A crossed roller bearing carries the output of a small robot joint. Its outer groove is split at the rollers' plane so that it can be filled; this ring is the rear half. Measure from that plane, rearward.

- Rollers: 42, 2 mm across and 1.9 long, crossed alternately on a 27 mm circle, squeezed by 0.002 mm.
- Around it: the front half's skirt, 38.6 mm bore, which must centre it. The skirt ends at 3.45 mm, 0.05 mm short of the gear flange.
- Behind it: a gear flange with its face at 3.5 mm and a 32.2 mm boss standing 1 mm forward. An O-ring of 0.6 mm cord lies ahead of the boss, squeezed to 0.47.
- On a 36 mm circle, six M1.6 and two M2 screws pass at 0, 45, 90, 135, 180, 225, 270 and 315 degrees, and a 2 mm dowel at 102.5. They clamp the stack.
- Tilting load 2.84 N m, in grease.
- Yearly need: 1,500.

The rollers need a hard, true track, so I use 100Cr6 from bearing tube: turned, slotted, hardened through to 60 HRC, then ground on both faces, the outside, the raceway and the flange seat.

The raceway is one 45 degree flank, from 29.83 mm at the front face down to a 27.7 mm land. The outside is 38.615 mm, a light press in the skirt, so no play is left to shift the two halves. The ring is 3.5 mm long and fills the space between the front half and the flange. The screws therefore clamp it face to face, and the ground front face and raceway set the preload.

At the rear, a 32.2 mm recess 1.47 mm deep takes the boss and the squeezed O-ring. Round holes of 2.2 mm would leave only 0.2 mm to the rim, so there are nine open slots, 2.2 mm wide. They stop 0.8 mm short of the recess.

CAD program (build123d, mm):

```python
"""Race ring. The rear half of the outer raceway. The screws pass through its slots and clamp it between the front half and the gear flange."""

import math
from build123d import *

BODY_D = 40
EDGE = 0.15  # broken edge
LEAD = 0.3  # lead-in chamfer
OUTER_L = 11.5
M2_CLEAR = 2.2
SHOULDER_PCD = 36
PROUD_ANGLES = (90, 270)
FLUSH_ANGLES = (0, 45, 135, 180, 225, 315)
GEAR_DOWEL_ANGLE = 102.5
FLEX_BOSS_D = 32.2
FLEX_BOSS_H = 1
GLAND = 0.47
ROLLER_D = 2
ROLLER_PCD = 27
PRELOAD = 0.002  # across a roller; the rollers' grade is picked for a drag of 0.01 to 0.03 N m
VEE = (ROLLER_D - PRELOAD) / math.sqrt(2)  # half the diagonal of the square raceway
RING_GAP = 0.35  # from the rollers' circle to each ring's land
FLANK = VEE - RING_GAP
RACE_Z = 8  # the rollers' plane, behind the front half's front face
SKIRT_BORE = 38.6
RACE_PRESS = 0.015
RACE_SLOT_ANGLES = sorted((*FLUSH_ANGLES, *PROUD_ANGLES, GEAR_DOWEL_ANGLE))
OUTER_LAND_D = ROLLER_PCD + 2 * RING_GAP
APEX_D = ROLLER_PCD + 2 * VEE
RACE_RING_L = OUTER_L - RACE_Z
RACE_FLOOR_Z = RACE_RING_L - FLEX_BOSS_H - GLAND


def land(d, z0, z1, front=0, rear=0):
    """One diameter of a turned profile from z0 to z1, with the chamfers of its two ends, as corners (diameter, z, chamfer)."""
    return [(d, z0, front), (d, z1, rear)]


RACE_RING_OUTSIDE = land(SKIRT_BORE + RACE_PRESS, 0, RACE_RING_L, LEAD, EDGE)
RACE_RING_INSIDE = [(APEX_D, 0, 0), *land(OUTER_LAND_D, FLANK, RACE_FLOOR_Z, rear=EDGE), *land(FLEX_BOSS_D, RACE_FLOOR_Z, RACE_RING_L, rear=LEAD)]


def chamfered(corners):
    """A closed run of corners (diameter, z, chamfer) as points (radius, z)."""
    points = []
    for k, (d, z, size) in enumerate(corners):
        if not size:
            points.append((d / 2, z))
            continue
        for d1, z1, _ in (corners[k - 1], corners[(k + 1) % len(corners)]):
            share = size / math.hypot((d1 - d) / 2, z1 - z)
            points.append(((d + (d1 - d) * share) / 2, z + (z1 - z) * share))
    return points


def half_section(outside, inside):
    """The sketch that a turned piece is revolved from."""
    with BuildSketch(Plane.XZ) as section:
        with BuildLine():
            Polyline(chamfered(outside + inside[::-1]), close=True)
        make_face()
    return section.sketch


def open_slots(pcd, angles, width):
    """Slots that run from a bolt circle out through the rim."""
    with BuildSketch() as slots:
        with Locations([Rot(0, 0, angle) * Pos(BODY_D / 2, 0) for angle in angles]):
            SlotCenterToCenter(BODY_D - pcd, width)
    return slots.sketch


with BuildPart() as ring:
    revolve(half_section(RACE_RING_OUTSIDE, RACE_RING_INSIDE), Axis.Z)
    extrude(open_slots(SHOULDER_PCD, RACE_SLOT_ANGLES, M2_CLEAR), RACE_RING_L, mode=Mode.SUBTRACT)

result = ring.part
```
